- Purpose: spreads the load of an aircraft's front landing struts into its plywood floor.
- Datum: the middle of the strut clamp, on the centreline. x is sideways and y forward.
- Above: a flat floor, 6 mm thick in all, with a rail from x 22 to 47 on each side that carries the load onward. Fuel tanks lie on it, so nothing may stand above it.
- Below: the strut clamp, 21 mm wide in x and 26 mm long in y, held by four M3 screws at x ±6.5, y ±9.
- Worst load: 15 N m of rolling moment, when the aircraft lands on one wheel.
- Room under the floor: a strap ends at y -14 and a flange begins at y 17.
- The place is open to the weather, and each gram counts.
- Three a year.

The moment has to reach the rails, so the floor screws go at x ±38. There 15 N m becomes 15 / 0.076 = 197 N a side, shared by two screws at y ±8.

Between them the plate works as a beam. The worst section is through the clamp's screw holes: 197 N x 31.5 mm = 6.2 N m on 20 x 4 mm of metal, or about 116 MPa. 7075-T6 carries that with a wide margin. At 4 mm the plate also takes its own M3 threads, and 10 mm countersunk screws from above just fill them, so no loose nuts are needed under the aircraft.

The outline is 86 x 26 mm, which fits between strap and flange. Two windows, 18 x 12 mm with 4 mm corners, lighten the arms, where the stress stays near 100 MPa. The blank is laser-cut, its threads are drilled and tapped in a jig, and it is anodised.

The part in OpenSCAD (millimetres):

```openscad
// Gear bearer. The front struts are clamped to it; it spreads the 15 N m of a landing on one wheel to 200 N at each rail of the floor.

$fn = 96;
eps = 0.01;

SIDES = [-1, 1];  // left, right
SADDLE_SIZE = [26, 14, 9];
SADDLE_SCREW = 9;
FRONT_SADDLE_SCREW = 6.5;
BEARER_HALF = 43;
BEARER_T = 4;
BEARER_SCREWS = [for (x = SIDES, y = SIDES) [x * 38, y * 8]];
FRONT_SADDLE_HOLES = [for (x = SIDES, y = SIDES) [x * FRONT_SADDLE_SCREW, y * SADDLE_SCREW]];


// A rounded rectangle, by its limits.
module patch(x, y, radius) {
    width = abs(x[1] - x[0]);
    height = abs(y[1] - y[0]);
    translate([(x[0] + x[1]) / 2, (y[0] + y[1]) / 2])
        offset(r = radius)
            square([width - 2 * radius, height - 2 * radius], center = true);
}

module holes(d, places) {
    for (p = places)
        translate(p)
            circle(d = d);
}


module bearer() {
    linear_extrude(height = BEARER_T)
        difference() {
            patch([-BEARER_HALF, BEARER_HALF], [-SADDLE_SIZE[0] / 2, SADDLE_SIZE[0] / 2], 3);
            for (s = SIDES)
                patch([s * 15, s * 33], [-6, 6], 4);
            holes(3, concat(BEARER_SCREWS, FRONT_SADDLE_HOLES));
        }
}

bearer();
```
